This part guides the balls of a linear bearing round six closed loops and carries none of the radial load. Datum: the axis of the 25 mm rod, at mid-length.

Each loop holds fifteen 3.5 mm balls. The loaded row runs at radius 14.25, under a 32 mm raceway that is straight to z = ±8 and crowned to ±9.5. The raceway then ramps to 34 mm at ±11.5 and on to 35.6 mm at ±14.9. Balls return at radius 15.79, 25.5° clockwise, in sleeve channels of 5 mm radius centred at radius 12.74. The loops repeat every 60°.

Steel rings with a 31 mm bore close the ends at z = ±14.9 and take a 150 N push from this part. No ball may drop out when the rod is removed. It works greased, at -20 to +80 °C. Yearly need: 100,000. For any moulded part, our tools take four side slides, square to one another.

With no radial load to carry, the part can be acetal, which slides well on steel balls. It is injection moulded between two core pins, with four slides for the six ball grooves. Some grooves lie 30° off a slide's line, so the flanks along the straights lean 31°, including draft.

The groove beds are 3.8 mm wide, 0.15 mm a side over the balls. Straights of 17.2 mm carry the balls past the raceway's straight part before they turn. The turns climb 0.3 mm from the rod. Each loaded row meets the rod through a hooked slot about 2.5 mm wide, too narrow for a ball to pass.

The bore is 25.5 mm, with 0.5° of draft from the middle. Six lobes, 33.2 mm across, key into the sleeve's channels with 0.15 mm of play. The length is 29.6 mm: of the 0.2 mm between the rings, about 0.03 mm is left at 80 °C, so the length may be moulded up to 0.1 mm short, but not over.

The model, in CadQuery:

```python
"""Retainer."""

from math import atan2, cos, degrees, hypot, radians, sin, tan
import cadquery as cq

ROD_D = 25  # the balls run on a hardened rod, 25 h6
BALL_D = 3.5
CIRCUITS = 6
STRAIGHT = 17.2
TURN_R = 3.4
TURN_LIFT = 0.3  # the turns climb away from the rod, which leaves a stout tongue under them
TURN_STATIONS = range(0, 181, 15)
PITCH_R = (ROD_D + BALL_D) / 2
RETURN_ANGLE = -degrees(atan2(2 * TURN_R, PITCH_R))
SHOULDER = 14.9  # from the middle to a snap ring
LAND_D = ROD_D + 2 * BALL_D
CHANNEL_R, CHANNEL_PLAY = 5, 0.2  # return channels
CHANNEL_CENTRE = hypot(PITCH_R, 2 * TURN_R) + BALL_D / 2 + CHANNEL_PLAY - CHANNEL_R
RETAINER_BORE, BORE_DRAFT, BORE_CHAMFER = 25.5, 0.5, 0.5
SLOT_WIDTH, SLOT_HEIGHTS = 2.5, (-0.8, 0.6)  # the slot is cut from inside the bore up into the bed
HOOK_TIP, HOOK_R, HOOK_ARC = (-3.5, 12), 1, (95, 165)  # a slot's round end: centre, radius, start and sweep
CREST_D, LOBE_BLEND_R, END_CHAMFER = 33.2, 1, 0.4  # the lobes, and their lead-in
RETAINER_PLAY, END_PLAY = 0.15, 0.2  # a side, and in all with both snap rings at their shoulders
RETAINER_LENGTH = 2 * SHOULDER - END_PLAY
GROOVE_WIDTH, GROOVE_HEIGHT, SLIDE_DRAFT = 3.8, 1.9, 1
FLARE = 30 + SLIDE_DRAFT  # six like grooves are drawn by four slides, so all their flanks lean


def on_turn(angle):
    """A ball's centre in the upper turn, from the load track at 0 to the return track at 180."""
    a = radians(angle)
    return cq.Vector(PITCH_R + TURN_LIFT * sin(a) ** 2, TURN_R * (cos(a) - 1), STRAIGHT / 2 + TURN_R * sin(a))


def on_circle(centre, radius, angle):
    """The point of a circle at this angle."""
    return (centre[0] + radius * cos(radians(angle)), centre[1] + radius * sin(radians(angle)))


def bore_half():
    """Section of the retainer's bore, from its middle to one end."""
    end, waist = RETAINER_LENGTH / 2, RETAINER_BORE / 2
    mouth = waist + (end - BORE_CHAMFER) * tan(radians(BORE_DRAFT))
    return (
        cq.Workplane("XZ")
        .polyline([(0, 0), (waist, 0), (mouth, end - BORE_CHAMFER), (mouth + BORE_CHAMFER, end), (0, end)])
        .close()
    )


def groove_section(angle):
    """The groove at this angle round the upper turn: a round bed and two flanks, of which the outer one steepens."""
    flares = (FLARE * (1 + cos(radians(angle)) ** 2) / 2, -FLARE)
    first, last = 90 + flares[0], 270 + flares[1]
    start, middle, end = [on_circle((0, 0), GROOVE_WIDTH / 2, a) for a in (first, (first + last) / 2, last)]
    outer, inner = [
        (GROOVE_HEIGHT, y + (GROOVE_HEIGHT - x) * tan(radians(flare)))
        for (x, y), flare in zip((start, end), flares)
    ]
    plane = cq.Plane(on_turn(angle), (1, 0, 0), (0, -sin(radians(angle)), cos(radians(angle))))
    return (
        cq.Workplane(plane)
        .moveTo(*start)
        .threePointArc(middle, end)
        .lineTo(*inner)
        .lineTo(*outer)
        .close()
    )


def bend_middle(lip, hook_end):
    """Halfway point of the arc that leaves the lip lengthwise and runs to the hook's end."""
    dx, dy = hook_end[0] - lip[0], hook_end[1] - lip[1]
    lean = atan2(dx, dy) / 2
    reach = hypot(dx, dy) / (2 * cos(lean))
    return (lip[0] + reach * sin(lean), lip[1] + reach * cos(lean))


def slot_outline(height):
    """The upper half of a load track's hooked slot, at this height over the bore."""
    spread = height * tan(radians(FLARE))
    y = SLOT_WIDTH / 2 + spread
    right, left = (y, STRAIGHT / 2), (-y, STRAIGHT / 2)
    first, sweep = HOOK_ARC
    start, middle, end = [on_circle(HOOK_TIP, HOOK_R + spread, first + k * sweep) for k in (0, 0.5, 1)]
    return (
        cq.Workplane("YZ", origin=(RETAINER_BORE / 2 + height, 0, 0))
        .moveTo(y, 0)
        .lineTo(*right)
        .threePointArc(bend_middle(right, start), start)
        .threePointArc(middle, end)
        .threePointArc(bend_middle(left, end), left)
        .lineTo(-y, 0)
        .close()
    )


def circuit():
    """The room of one circuit: its oval groove, and the slot through which the loaded balls reach the rod."""
    turn = cq.Solid.makeLoft([groove_section(angle).val() for angle in TURN_STATIONS])
    slot = cq.Solid.makeLoft([slot_outline(height).val() for height in SLOT_HEIGHTS])
    draft = radians(SLIDE_DRAFT)
    end_wall = cq.Plane(
        on_turn(90) + cq.Vector(0, 0, GROOVE_WIDTH / 2), (cos(draft), 0, sin(draft)), (-sin(draft), 0, cos(draft))
    )
    return (
        cq.Workplane(obj=turn)
        .cut(cq.Workplane(end_wall).rect(30, 30).extrude(10))
        .union(groove_section(0).extrude(-STRAIGHT / 2))
        .union(groove_section(180).extrude(STRAIGHT / 2))
        .union(cq.Workplane(obj=slot))
        .mirror("XY", union=True)
    )


room = circuit()

# the lobes key into the sleeve's channels
outline = (
    cq.Sketch()
    .push([cq.Location((0, 0, 0), (0, 0, 1), RETURN_ANGLE)])
    .circle(LAND_D / 2 - RETAINER_PLAY)
    .reset()
    .parray(CHANNEL_CENTRE, RETURN_ANGLE, 360, CIRCUITS)
    .circle(CHANNEL_R - RETAINER_PLAY)
    .reset()
    .circle(CREST_D / 2, mode="i")
    .clean()
    .reset()
    .vertices()
    .fillet(LOBE_BLEND_R)
    .reset()
)
bore = bore_half().revolve(360, (0, 0, 0), (0, 1, 0)).mirror("XY", union=True)

retainer = (
    cq.Workplane("XY", origin=(0, 0, -RETAINER_LENGTH / 2))
    .placeSketch(outline)
    .extrude(RETAINER_LENGTH)
    .faces("|Z")
    .edges()
    .chamfer(END_CHAMFER)
    .cut(bore)
)
for i in range(CIRCUITS):
    retainer = retainer.cut(room.rotate((0, 0, 0), (0, 0, 1), i * 360 / CIRCUITS))

result = retainer
```
